The cap covers the front of a switch pole 35 wide and 92 long and keeps its clear window in place; heights count from the rotor axis and y from the pole's middle. The housing's top lies at 30.5 and drops to 28 beyond y = ±36, where two hooks 5 wide stand: a rigid one that catches at 30.5 with its nose at y = -44.75, and a springy one that catches at 33.3 with its nose at y = 44.35. The window's flange ends at 35 and its pane, 25.8 x 33.8, at 36.2; M4 tie rods cross at y = ±38.5, height 30.1; half of the 80,000 caps a year face the switch's base at 37, the others carry marking strips 33.4 x 9.4 x 0.25 at y = ±31, and none takes more than a finger's push.

The housing, the rods and the window's flange lie under the cap, so it is a tray with walls and roof of 2, injection moulded in PA6-GF30 V0. Its side walls rest on the housing at 30.5 and its end walls reach down to the steps at 28. Notches 4.3 wide, open downward, pass over the tie rods.

The roof's underside lies at 35, right on the window's flange, and its opening of 26 x 34 leaves the pane 0.1 a side.

Each end wall has a slot 5.6 wide for a hook. The cap is hung on the rigid hook and swung down onto the springy one, so only one hook has to bend. The slot at the rigid end is open to the top, so the two mould halves form it without a slide.

The strip seats are 0.35 deep. A strip of 0.25 then lies 0.1 below the surface, where its edges are less easily rubbed up.

The model, in OpenSCAD:

```openscad
// Pole cap.

$fn = 96;

DRAFT = 0.5;
WALL = 2;
CORNER_R = 0.8;
LEAD_IN = 0.5;
PLAY = 0.1;
SNUG = 0.05;
M4_HOLE = 4.3;
PITCH = 35;
HALF_D = 46;
SHELL_H = 30.5;
CAP_TOP = 37;
STEP_H = 28;
ROD_Y = 38.5;
ROD_Z = 30.1;
HOOK_W = 5;
HOOKS = [30.5, 33.3];  // the rigid and the springy end: catch
WINDOW = [26, 34];
STRIP_Y = [26, 36];
STRIP_T = 0.25;
CAP_BEVEL = [0.7, 1.4];
eps = 0.01;

function both(half) = [-half, half];
function about(middle, size) = [middle - size / 2, middle + size / 2];

// A box over three spans.
module block(x, y, z) {
    translate([x[0], y[0], z[0]])
        cube([x[1] - x[0], y[1] - y[0], z[1] - z[0]]);
}

// A centred box that narrows upwards by the draft.
module drafted_block(width, depth, z) {
    height = z[1] - z[0];
    loss = 2 * height * tan(DRAFT);
    translate([0, 0, z[0]])
        linear_extrude(height, scale = [1 - loss / width, 1 - loss / depth])
            square([width, depth], center = true);
}

// A drafted rectangular pocket with all its inside corners rounded; it is open at the bottom.
module hollow(x, y, z, radius = CORNER_R) {
    hull()
        for (level = [z[0] - radius, z[1] - radius]) {
            inset = radius / cos(DRAFT) + (level - z[0]) * tan(DRAFT);
            for (u = [x[0] + inset, x[1] - inset], v = [y[0] + inset, y[1] - inset])
                translate([u, v, level])
                    sphere(radius / cos(180 / $fn));  // the facets touch the walls
        }
}

// The dark tray over an outer shell, with notches for the tie rods.
module cap_tray(width) {
    half = width / 2;
    difference() {
        drafted_block(width, 2 * HALF_D, [STEP_H, CAP_TOP]);
        hollow(both(half - WALL), both(HALF_D - WALL), [STEP_H, CAP_TOP - WALL]);
        block(both(half + eps), both(ROD_Y), [STEP_H - eps, SHELL_H]);
        for (turn = [0, 180])
            rotate(turn) {
                hollow(both(width), about(ROD_Y, M4_HOLE), [STEP_H, ROD_Z + M4_HOLE / 2], WALL);
                rotate([90, 0, 0])
                    linear_extrude(2 * HALF_D, center = true)
                        polygon([
                            [half - CAP_BEVEL[0] * (1 + eps / CAP_BEVEL[1]), CAP_TOP + eps],
                            [half, CAP_TOP - CAP_BEVEL[1]],
                            [half, CAP_TOP + eps]
                        ]);
            }
    }
}

module strip_seats(width) {
    for (turn = [0, 180])
        rotate(turn)
            block(both(width / 2), STRIP_Y, [CAP_TOP - STRIP_T - PLAY, CAP_TOP + eps]);
}

// The window with rounded corners and a chamfer around its lower edge.
module window() {
    corner = WINDOW / 2 - [CORNER_R, CORNER_R];
    bottom = CAP_TOP - WALL;
    hull()
        for (x = both(corner[0]), y = both(corner[1]))
            translate([x, y, bottom - eps])
                cylinder(h = WALL + 2 * eps, r = CORNER_R);
    hull()
        for (x = both(corner[0]), y = both(corner[1]))
            translate([x, y, bottom - eps])
                cylinder(h = LEAD_IN + eps, r1 = CORNER_R + LEAD_IN + eps, r2 = CORNER_R);
}

// catches: the cap is hung on the rigid hook and swung down onto the springy one
module catches() {
    x = both(HOOK_W / 2 + 3 * PLAY);
    inner = HALF_D - WALL - CORNER_R - PLAY;
    block(x, [-HALF_D, -inner], [HOOKS[0] - SNUG, CAP_TOP + eps]);
    block(x, [inner, HALF_D], [HOOKS[1] - SNUG, CAP_TOP - WALL]);
}

difference() {
    cap_tray(PITCH);
    strip_seats(PITCH);
    window();
    catches();
}
```
